This piece carries a robot arm's base drive. Origin: its axis at bench level; +y is the back.

- Base plate, top at z = 4: M3 screws rise on Ø67 at 30, 150, 210, 330° from +x.
- Drive, from below: Ø62 drum, top face z = 73. On Ø55.5, from +y toward −x: M2.5 threads at 0, 60, 120, 150, 180, 240, 270, 300°; Ø2.5 pins, 2.5 proud, at 15, 165°. A Ø43 flange turns above.
- Wire loop above the drive needs Ø65; it enters at +y, z = 80. Other leads pass at the foot.
- Shoulder, above z = 89: its stop block (radius 19.5 to 31.8, z from 83.5, 30° wide, resting at 240°) must stop 159° each way.
- Rear housing, hollowed to Ø72.2: M2.5 screws at x ±21, z 11 and x ±11, z 71.5.
- Circuit board: M2.5 at x 0, z 36 and 52. A jack reaches y = 33.4 at x −27 to −5, z 30 to 46.
- 45 N m; up to 180°/s, with 3 kg at 0.63 m from the axis; 1,000 yearly.

Nearly everything here is round about one axis, so I turn it from 6061-T6 tube, Ø72 outside, and mill the openings afterwards.

The bore is 62.1 mm, which leaves a wall of almost 5 mm for the M3 threads in the foot. A 4 mm ledge at z = 73 takes the drive's face. Eight countersunk screws clamp it, and two pins can carry the torque alone: 45 N m at 27.75 mm is 811 N each, or 130 MPa on 2.5 x 2.5 mm of ledge.

Above the ledge the wall is milled back to Ø65 for the wires, except for one lug, 12° wide, at 60°. With the 30° block it stops the shoulder at 159°. The drive's steady push on it is 45/0.030 = 1,500 N. The lug's root, 6.8 x 11 mm, sees 20 MPa in shear. A blow is harder: 3 kg at 0.63 m and 180°/s carries 6 J, which 45 N m would take 7.5° to stop, and the lug gives far less. So the lug is not yet proven at speed: a loaded arm must be run into it at 180°/s, both ways, before the part is released.

At the back, spot faces give the screws flat seats, and a pocket clears the jack and leaves about 2.4 mm of wall.

The part in FreeCAD (millimetres):

```python
"""Base column."""

import math
import FreeCAD as App
import Part
from FreeCAD import Vector

PITCH = {1.6: 0.35, 2: 0.4, 2.5: 0.45, 3: 0.5, 4: 0.7, 5: 0.8}
CLEARANCE = {1.6: 1.8, 2: 2.4, 2.5: 2.9, 3: 3.4, 4: 4.5, 5: 5.5}
DOWEL_PLAY = 0.06  # in the piece that slips over a pair of dowels
SIX = tuple(range(0, 360, 60))
MOUNT_DOWEL_ANGLES = (15, 165)
PLATE_T = 4
COLUMN_D, COLUMN_TOP, LOOP_ROOM_D, J1_FACE, LEDGE, FOOT_CIRCLE = 72, 88, 65, 73, 4, 67
FOOT_SCREW_ANGLES = (30, 150, 210, 330)
FOOT_NOTCH, CABLE_DOOR, LOOP_DOOR = (10, 4), (20, 13), (14, 4.6)  # wide, high
HOOD_SCREWS_AT = ((21, 11, 28.5), (11, 71.5, 33.5))  # x, z, and y of the spot face on the column
NETWORK_Z = 38
CONTROLLER_SIZE = (51, 40)
CONTROLLER_Y = 49
POWER_AT = (11.5, 37.4, 44)
POWER_HOLES = ((11.5, 8), (11.5, -8))
BOARD_T = 1.6
SPACER = 1.5
NETWORK_JACK, JACK_OVERHANG = (21.5, 16.6, 14), 1.3  # RJ45: deep, wide, high
JACK_RELIEF_Y = CONTROLLER_Y - BOARD_T - NETWORK_JACK[2] - 0.2
J1_LUG_AT = 60
J1_LUG_HALF = 6
J1_LUG_R = 28.5
LOOP_DOOR_Z, LOOP_DOOR_DEPTH = J1_FACE + LEDGE + LOOP_DOOR[1] / 2 + 0.4, 5
Y, Z = Vector(0, 1, 0), Vector(0, 0, 1)

# The J1 motor
MOTOR_D, FLANGE_D = 62, 43
MOUNT_CIRCLE, MOUNT_M = 55.5, 2.5
MOUNT_ANGLES = (*SIX, 150, 270)
J1_TURN = 90  # the motor's x axis lies along the column's y


def polar(r, angle, z=0):
    return Vector(r * math.cos(math.radians(angle)), r * math.sin(math.radians(angle)), z)


def turned(profile):
    """A solid turned about Z from the corners (r, z) of its half section."""
    points = [Vector(r, 0, z) for r, z in profile]
    return Part.Face(Part.makePolygon(points + points[:1])).revolve(Vector(0, 0, 0), Z, 360)


def column_profile():
    r, bore, ledge = COLUMN_D / 2, MOTOR_D / 2 + 0.05, FLANGE_D / 2 + 1
    return [
        (J1_LUG_R, COLUMN_TOP),
        (r - 0.5, COLUMN_TOP), (r, COLUMN_TOP - 0.5),
        (r, PLATE_T),
        (bore + 0.5, PLATE_T), (bore, PLATE_T + 0.5),
        (bore, J1_FACE),
        (ledge, J1_FACE),
        (ledge, J1_FACE + LEDGE),
        (J1_LUG_R, J1_FACE + LEDGE),
    ]


def loop_room():
    """The room for the harness' loop; J1's stop lug is left standing on its wall."""
    floor = J1_FACE + LEDGE
    height = COLUMN_TOP - floor
    room = Part.makeCylinder(LOOP_ROOM_D / 2, height, Vector(0, 0, floor))
    wedge = Part.Face(Part.makePolygon([
        Vector(0, 0, floor),
        polar(COLUMN_D, J1_LUG_AT - J1_LUG_HALF, floor),
        polar(COLUMN_D, J1_LUG_AT + J1_LUG_HALF, floor),
        Vector(0, 0, floor),
    ])).extrude(Z * height)
    room = room.cut(wedge)
    corners = [e for e in room.Edges
               if e.BoundBox.ZLength > height / 2
               and math.hypot(e.CenterOfMass.x, e.CenterOfMass.y) > J1_LUG_R + 1
               and e.CenterOfMass.y > 1]
    return room.makeFillet(2.1, corners)


def loop_door():
    r, y = LOOP_DOOR[1] / 2, COLUMN_D / 2
    x = LOOP_DOOR[0] / 2 - r
    low, high = LOOP_DOOR_Z - r, LOOP_DOOR_Z + r
    wire = Part.Wire([
        Part.LineSegment(Vector(-x, y, low), Vector(x, y, low)).toShape(),
        Part.Arc(Vector(x, y, low), Vector(x + r, y, LOOP_DOOR_Z), Vector(x, y, high)).toShape(),
        Part.LineSegment(Vector(x, y, high), Vector(-x, y, high)).toShape(),
        Part.Arc(Vector(-x, y, high), Vector(-x - r, y, LOOP_DOOR_Z), Vector(-x, y, low)).toShape(),
    ])
    return Part.Face(wire).extrude(Y * -LOOP_DOOR_DEPTH)


def jack_relief():  # room for the network jack
    half = NETWORK_JACK[1] / 2 + 1
    x0, x1 = -20, NETWORK_JACK[0] - JACK_OVERHANG - CONTROLLER_SIZE[0] / 2 + 1
    box = Part.makeBox(x1 - x0, 5, 2 * half, Vector(x0, JACK_RELIEF_Y, NETWORK_Z - half))
    return box.makeFillet(2.2, [e for e in box.Edges if e.BoundBox.YLength > 1])


def facing(x, z, y, d):
    """A spot face with its flat floor at y."""
    return Part.makeCylinder(d / 2, COLUMN_D / 2 + 0.2 - y, Vector(x, y, z), Y)


def tapped_through(x, z, y, d, depth):
    return Part.makeCylinder(d / 2, depth, Vector(x, y, z), Vector(0, -1, 0))


def foot_hole():
    """A blind M3 thread that runs up from the foot, with its tap drill's point."""
    m, length = 3, 10
    r, core = m / 2, (m - PITCH[m]) / 2
    depth = round(length - PLATE_T + 1.5 * PITCH[m] + 0.05, 1)
    drilled = depth + 1.5 * PITCH[m]
    point = core * math.tan(math.radians(20))
    return turned([(0, 0), (r, 0), (r, depth), (core, depth), (core, drilled), (0, drilled + point)])


def mount_hole():
    """A clearance hole through the ledge, with a 90 degree countersink."""
    r = CLEARANCE[MOUNT_M] / 2
    sink = round(2.24 * MOUNT_M + 0.05, 1) / 2
    return turned([(0, 1), (sink, 1), (sink, 0), (r, r - sink), (r, -LEDGE), (0, -LEDGE)])


column = turned(column_profile())
for (wide, high), y in ((FOOT_NOTCH, -COLUMN_D), (CABLE_DOOR, COLUMN_D / 4)):
    column = column.cut(Part.makeBox(wide, COLUMN_D * 3 / 4, high, Vector(-wide / 2, y, PLATE_T)))
column = column.cut(loop_room())
column = column.cut(loop_door())
column = column.cut(jack_relief())

for x, z, y in HOOD_SCREWS_AT:
    for hand in (1, -1):
        column = column.cut(facing(hand * x, z, y, 7))
        column = column.cut(tapped_through(hand * x, z, y, 2.5, 6.5))

for across, up in POWER_HOLES:
    x, y, z = POWER_AT[0] - across, POWER_AT[1] - SPACER, POWER_AT[2] + up
    column = column.cut(facing(x, z, y, 6))
    column = column.cut(tapped_through(x, z, y, 2.5, 5))

for angle in FOOT_SCREW_ANGLES:
    column = column.cut(foot_hole().translated(polar(FOOT_CIRCLE / 2, angle, PLATE_T)))

for angle in MOUNT_ANGLES:
    column = column.cut(mount_hole().translated(polar(MOUNT_CIRCLE / 2, angle + J1_TURN, J1_FACE + LEDGE)))

for angle in MOUNT_DOWEL_ANGLES:
    column = column.cut(Part.makeCylinder((MOUNT_M + DOWEL_PLAY) / 2, LEDGE, polar(MOUNT_CIRCLE / 2, angle + J1_TURN, J1_FACE)))

result = column.removeSplitter()
Part.show(result)
```
